Job: carry the front guide rail of two travelling gantries across the open front of a placement machine. Feeders are loaded underneath, so there can be no support in the middle.

Datum is the middle of the rail's seat. The rail is 20 mm wide and 1,540 mm long, with 26 M5 screws at 60 mm pitch; they reach 11 mm below the seat. Two posts end 44 mm below the seat, from x = 640 to 777 on each side. They have M8 threads at x = 660 and 720 and a 5 mm dowel at 690, standing 8 mm up, all on the rail's centre line. Hood buffers with M6 studs bear 30 mm in front of that line and 19 mm below the seat, at x = -573 and 573. A safety switch takes two M4 screws in the same plane at x = 548, 11 and 27 mm below the seat.

Each gantry puts up to 200 N on the rail, and both may meet in the middle. Sag under them: 0.3 mm at most. 200 a year.

The free span is 1,280 mm and the worst load 400 N in its middle. A steel bar 60 mm wide and 44 mm deep under the rail has I = 60 x 44³/12 = 426,000 mm⁴. Taken as simply supported, it sags 400 x 1,280³/(48 x 205,000 x 426,000) = 0.20 mm. Aluminium would sag three times as much and miss the limit.

I saw it from bright S235 bar and mill only what must be true. The seat is cut 1 mm down, which leaves a shoulder that aligns the rail's side. The M8 heads sink 10 mm into the seat, between the rail's screws, because the rail runs over them.

Underneath, one dowel enters a hole and the other a slot, so the distance between the posts may vary. The 60 mm width puts the front face where the buffers and switch need it; their threads go straight in.

The part in build123d (millimetres):

```python
"""Front beam."""

import math
from build123d import *

LEFT = (-1, 0, 0)
BACK = (0, 1, 0)
UP = (0, 0, 1)
DOWN = (0, 0, -1)
SIDES = (-1, 1)
CUT = Mode.SUBTRACT
CLEARANCE = {2.5: 2.9, 3: 3.4, 4: 4.5, 5: 5.5, 6: 6.6, 8: 9, 10: 11}  # ISO 273 medium
COUNTERBORE = {3: 6.5, 4: 8, 5: 9.5, 6: 11, 8: 15}
LEAD_IN = 0.4
PRESS = 0.02
DOWEL_D, DOWEL_L = 5, 16  # ISO 2338
DOWEL_FIT, DOWEL_DEEP, DOWEL_SLOT = DOWEL_D + 0.03, DOWEL_L / 2 + 2, 4  # in the piece that is set on them
HOOD_X = 583
RIB_T = 20
BUFFER_Z = 1056
HOOD_SWITCH, HOOD_SWITCH_GAP = (18, 34, 40), 6  # the safety switch's width, height and depth, and its gap to the side member of the hood, RIB_T thick
HOOD_SWITCH_X = HOOD_X - RIB_T - HOOD_SWITCH_GAP - HOOD_SWITCH[0] / 2
RAILS = {20: (20, 17.5, 5, 30, 4.6, 44, 77.5, 50.5, 36, 32, 5, 6),
         15: (15, 15, 4, 28, 4.3, 34, 61.4, 39.4, 26, 26, 4, 5),
         9: (9, 6, 3, 10, 2, 20, 21.5, 12, 0, 15, 3, 3.5)}
RAIL_PITCH, RAIL_SHOULDER = 60, 1
X_RAIL_L, X_RAIL_HOLES = 1540, 26
FRONT_SEAT_Z = 1075
FRONT_BEAM = (60, 45)
FRONT_BOLTS, FRONT_DOWELS = [s * x for s in SIDES for x in (660, 720)], [-690, 690]


def block(x, y, z, mode=Mode.ADD):
    with Locations((sum(x) / 2, sum(y) / 2, sum(z) / 2)):
        Box(abs(x[1] - x[0]), abs(y[1] - y[0]), abs(z[1] - z[0]), mode=mode)


def about(middle, size):
    return middle - size / 2, middle + size / 2


def bosses(d, length, points, way, mode=Mode.ADD):
    with Locations(*[Plane(p, z_dir=way) for p in points]):
        Cylinder(d / 2, length, align=(Align.CENTER, Align.CENTER, Align.MIN), mode=mode)


def holes(d, depth, points, way):
    bosses(d, depth, points, way, CUT)


def counterbores(m, sink, depth, points, way):
    holes(COUNTERBORE[m], sink, points, way)
    holes(CLEARANCE[m], depth, points, way)


def seats(d, depth, points, way):
    """Bores with a lead-in chamfer."""
    holes(d, depth, points, way)
    with Locations(*[Plane(p, z_dir=way) for p in points]):
        Cone(d / 2 + LEAD_IN, d / 2, LEAD_IN, align=(Align.CENTER, Align.CENTER, Align.MIN), mode=CUT)


def dowel_holes(points, way):
    """Reamed, and ending in the drill's point. The dowels are pressed half way into the piece that carries the other."""
    d, depth = (DOWEL_D - PRESS, DOWEL_L / 2) if way in (DOWN, LEFT) else (DOWEL_FIT, DOWEL_DEEP)
    seats(d, depth, points, way)
    with Locations(*[Plane(p, z_dir=way).offset(depth) for p in points]):
        Cone(d / 2 - 0.1, 0, 0.3 * (d - 0.2), align=(Align.CENTER, Align.CENTER, Align.MIN), mode=CUT)


def dowel_pair(first, second):
    """In an underside: a hole, and a slot that points at it, so that the dowels' distance may scatter."""
    half = (Vector(second) - Vector(first)).normalized() * DOWEL_SLOT / 2
    dowel_holes([first], UP)
    slots(DOWEL_FIT, [[tuple(Vector(second) + half * s)[:2] for s in SIDES]], at_z(second[2]), DOWEL_DEEP)


def slots(width, ends, plane, amount):
    with BuildSketch(plane) as outline:
        for a, b in ends:
            with Locations(((a[0] + b[0]) / 2, (a[1] + b[1]) / 2)):
                SlotCenterToCenter(math.dist(a, b), width, rotation=math.degrees(math.atan2(b[1] - a[1], b[0] - a[0])))
    extrude(outline.sketch, amount, dir=plane.z_dir, mode=CUT)


def at_z(z):
    return Plane.XY.offset(z)


def row(count, pitch, middle=0):
    return [middle + (k - (count - 1) / 2) * pitch for k in range(count)]


def guide_beam(w, h, bolts, sink, dowels):
    """A bar with the seat and shoulder of an X rail; the seat lies at z = 0."""
    block(about(0, X_RAIL_L), about(0, w), (RAIL_SHOULDER - h, RAIL_SHOULDER))
    block(about(0, X_RAIL_L), (-w / 2, RAILS[20][0] / 2), (0, RAIL_SHOULDER), CUT)
    holes(5, 16, [(x, 0, 0) for x in row(X_RAIL_HOLES, RAIL_PITCH)], DOWN)
    counterbores(8, sink, h, [(x, 0, 0) for x in bolts], DOWN)
    dowel_pair(*[(x, 0, RAIL_SHOULDER - h) for x in dowels])


with BuildPart() as beam:
    guide_beam(*FRONT_BEAM, FRONT_BOLTS, 10, FRONT_DOWELS)
    face, z = -FRONT_BEAM[0] / 2, BUFFER_Z - FRONT_SEAT_Z
    holes(6, 16, [(s * (HOOD_X - RIB_T / 2), face, z) for s in SIDES], BACK)
    holes(4, 12, [(HOOD_SWITCH_X, face, z + s * 8) for s in SIDES], BACK)

result = beam.part
```
